At the rear of a battery pack, one conductor joins the last cell of the left row to the last cell of the right row.

- It lands on two flat aluminium weld posts, 16 mm in diameter, level with each other and 51.9 mm apart.
- It carries 100 A for up to an hour and must add little heat.
- The rows shift slightly against each other as the cells age; the posts must not take that load.
- A plastic wall stands 16.8 mm from the posts' centre line on one side, and 24 mm on the other.
- An insulating sheet stands between the rows, its top 4 mm below the post faces. Above them 30 mm is free.
- The joint can't be reached again, so it must never need tightening.
- 3,000 a year, with no money for a die.

A joint that can't be tightened again is welded, and aluminium posts want an aluminium link, since copper makes a brittle weld with them. Soft 1350 conducts well and bends easily.

The wall at 16.8 mm limits the width to 32 mm. At 2 mm thick that gives 64 mm², or 1.6 A/mm² at 100 A.

A straight strip would pass any movement on to the posts. The middle therefore rises in a hump 4 mm high, with 45° flanks, which flexes instead. It also takes the link further from the sheet below.

Each end runs 15 mm past its post's centre, so it covers the whole 16 mm face, for a length of 81.9 mm. A 4 mm hole over each post shows the weld's centre. End corners are rounded to 3 mm. At 3,000 a year it is laser-cut and bent on the brake.

CAD program (build123d, mm):

```python
"""Row link."""

from build123d import *

CELL_W = 173.9
POST_X_CELL = 61.5
LINER = 1
ROW_X = (CELL_W + LINER) / 2
BUS_T, BUS_W, BUS_PAD, BUS_R, HUMP, CREST, WELD_HOLE = 2, 32, 15, 3, 4, 10, 4
TAB_X = ROW_X - POST_X_CELL
SIDES = (-1, 1)


def section(plane, points, t, radius=None):
    """Sheet of thickness t along a centre line, bent at an inside radius of t unless one is given."""
    points, radius = [Vector(p) for p in points], radius or t
    across = [Vector(0, 0, 1).cross(b - a).normalized() for a, b in zip(points, points[1:])]
    mitres = [(a + b) * (t / 2 / (1 + a.dot(b))) for a, b in zip(across[:1] + across, across + across[-1:])]
    with BuildSketch(plane) as sketch:
        with BuildLine():
            Polyline([p + m for p, m in zip(points, mitres)] + [p - m for p, m in zip(points, mitres)][::-1], close=True)
        make_face()
        for p, m, a, b in zip(points[1:], mitres[1:], across, across[1:]):
            inward = m if a.cross(b).Z > 0 else -m
            fillet(sketch.vertices().sort_by_distance(p + inward)[0], radius)
            fillet(sketch.vertices().sort_by_distance(p - inward)[0], radius + t)
    return sketch.sketch


span = 2 * TAB_X

low, high, end = BUS_T / 2, BUS_T / 2 + HUMP, span / 2 + BUS_PAD
half = [(CREST / 2, high), (CREST / 2 + HUMP, low), (end, low)]
with BuildPart() as busbar:
    extrude(section(Plane.YZ, [(-y, z) for y, z in reversed(half)] + half, BUS_T), BUS_W / 2, both=True)
    fillet(busbar.edges().filter_by(Axis.Z), BUS_R)
    with Locations([(0, s * span / 2, BUS_T) for s in SIDES]):
        Hole(WELD_HOLE / 2, BUS_T)

result = busbar.part
```
